This is the metal core of a twist-lock welding plug. It joins a cable to the machine's socket and carries 100 A. The datum is the face that seats on the socket.

- Socket, size 25 to IEC 60974-12: 9 mm bore and 5 mm keyway. The pin is 7.5 mm long. Its locking tab is 3.5 mm long, lies at the tip and reaches 6.5 mm from the axis. A clockwise twist pulls the datum face tight.
- Cable: 13.3 mm² of fine strands inside a soft sleeve, 6.6 mm across and 18 mm long, entering from the rear. An M6 × 8 set screw squeezes it from the side and must end below the surface.
- A rubber boot, shaped to suit this part, covers all but the first 0.5 mm behind the datum face. It must pass the hand's twist and must not slide off backwards.
- Production: 50,000 a year.

The boot needs something to turn against, so I start from 9/16 inch hexagon bar in free-cutting brass: the flats come with the stock. It is sawn, turned at both ends, milled and drilled.

The pin is 8.95 mm across and the tab 3.8 mm wide, which leaves 0.6 mm beside each flank in the keyway. The tab's 13 mm sweep lies inside the bar's 14.3 mm flats, so nothing larger than the hexagon is needed. Its 1.8 mm root radii can be finished with a 3.2 mm cutter, but they clear the keyway's corners by only about 0.01 mm, so the fit needs a gauge test.

Behind the shoulder the hexagon is 33 mm long. A groove 4 mm wide and 11.5 mm across gives the boot an edge to hold.

The cable bore is 7 mm across and 19 mm deep, with a countersunk mouth for the strands. I set it 2 mm off centre, away from the screw. That leaves 5.6 mm of brass for the M6 thread, where a central bore leaves 3.6 mm, and still 1.6 mm on the far side.

CAD program (FreeCAD, mm):

```python
"""Plug body."""

from math import cos, radians, sin, sqrt, tan

import FreeCAD as App
import Part
from FreeCAD import Vector

M6 = 6
PIN_D, PIN_L, PIN_CHAMFER = 8.95, 7.5, 0.4
TAB_W, TAB_L, TAB_D, TAB_ROOT_R = 3.8, 3.5, 13, 1.8  # for a 5 mm keyway
HEX_AF, HEX_L, FACE_D = 14.287, 33, 13.5  # 9/16 inch bar
GROOVE_D, GROOVE_Z, GROOVE_W = 11.5, -9.5, 4  # runs all round, for the boot's bead
BORE_D, BORE_L, BORE_Y, BORE_SINK_D = 7, 19, -2, 8
SCREW_Z = BORE_L / 2 - HEX_L


def hexagon(af, height, face_d):
    """A hexagon on z = 0, corners on x, both ends chamfered down to face_d."""
    radius = 0.6 * af  # just outside the corners
    corner = af / 2 / cos(radians(30))
    points = [
        Vector(corner * cos(radians(60 * i)), corner * sin(radians(60 * i)), 0)
        for i in range(6)
    ]
    prism = Part.Face(Part.makePolygon(points + points[:1])).extrude(Vector(0, 0, height))
    blank = Part.makeCylinder(radius, height)
    rims = [e for e in blank.Edges if isinstance(e.Curve, Part.Circle)]
    return blank.makeChamfer(radius - face_d / 2, rims).common(prism)


def pin_tip():
    """Pin and locking tab, as long as the tab."""
    y = TAB_W / 2
    root_x = sqrt((PIN_D / 2) ** 2 - y**2)
    end_x = sqrt((TAB_D / 2) ** 2 - y**2)
    z = PIN_L - TAB_L
    root_1, end_1 = Vector(root_x, -y, z), Vector(end_x, -y, z)
    end_2, root_2 = Vector(end_x, y, z), Vector(root_x, y, z)
    outline = Part.Wire(
        [
            Part.LineSegment(root_1, end_1).toShape(),
            Part.Arc(end_1, Vector(TAB_D / 2, 0, z), end_2).toShape(),
            Part.LineSegment(end_2, root_2).toShape(),
            Part.Arc(root_2, Vector(-PIN_D / 2, 0, z), root_1).toShape(),
        ]
    )
    tip = Part.Face(outline).extrude(Vector(0, 0, TAB_L))
    roots = [e for e in tip.Edges if abs(e.CenterOfMass.x - root_x) < 0.001]
    tip = tip.makeFillet(TAB_ROOT_R, roots)
    top = [e for e in tip.Edges if e.CenterOfMass.z > PIN_L - 0.001]
    return tip.makeChamfer(PIN_CHAMFER, top)


bar, tip = hexagon(HEX_AF, HEX_L, FACE_D), pin_tip()

groove_base = Vector(0, 0, GROOVE_Z - GROOVE_W / 2)
groove = Part.makeCylinder(GROOVE_D / 2 + GROOVE_W, GROOVE_W, groove_base).cut(
    Part.makeCylinder(GROOVE_D / 2, GROOVE_W, groove_base)
)

sink = (BORE_SINK_D - BORE_D) / 2
bore_profile = Part.makePolygon(
    [
        Vector(0, 0, 0),
        Vector(BORE_SINK_D / 2, 0, 0),
        Vector(BORE_D / 2, 0, sink),
        Vector(BORE_D / 2, 0, BORE_L),
        Vector(0, 0, BORE_L + BORE_D / 2 / tan(radians(59))),
        Vector(0, 0, 0),
    ]
)
bore = (
    Part.Face(bore_profile)
    .revolve(Vector(0, 0, 0), Vector(0, 0, 1), 360)
    .translated(Vector(0, BORE_Y, -HEX_L))
)

screw = Part.makeCylinder(M6 / 2, HEX_AF, Vector(0, BORE_Y, SCREW_Z), Vector(0, 1, 0))

result = (
    tip.fuse(Part.makeCylinder(PIN_D / 2, PIN_L - TAB_L))
    .removeSplitter()
    .fuse(bar.translated(Vector(0, 0, -HEX_L)))
    .cut(groove)
    .cut(bore)
    .cut(screw)
)
Part.show(result)
```
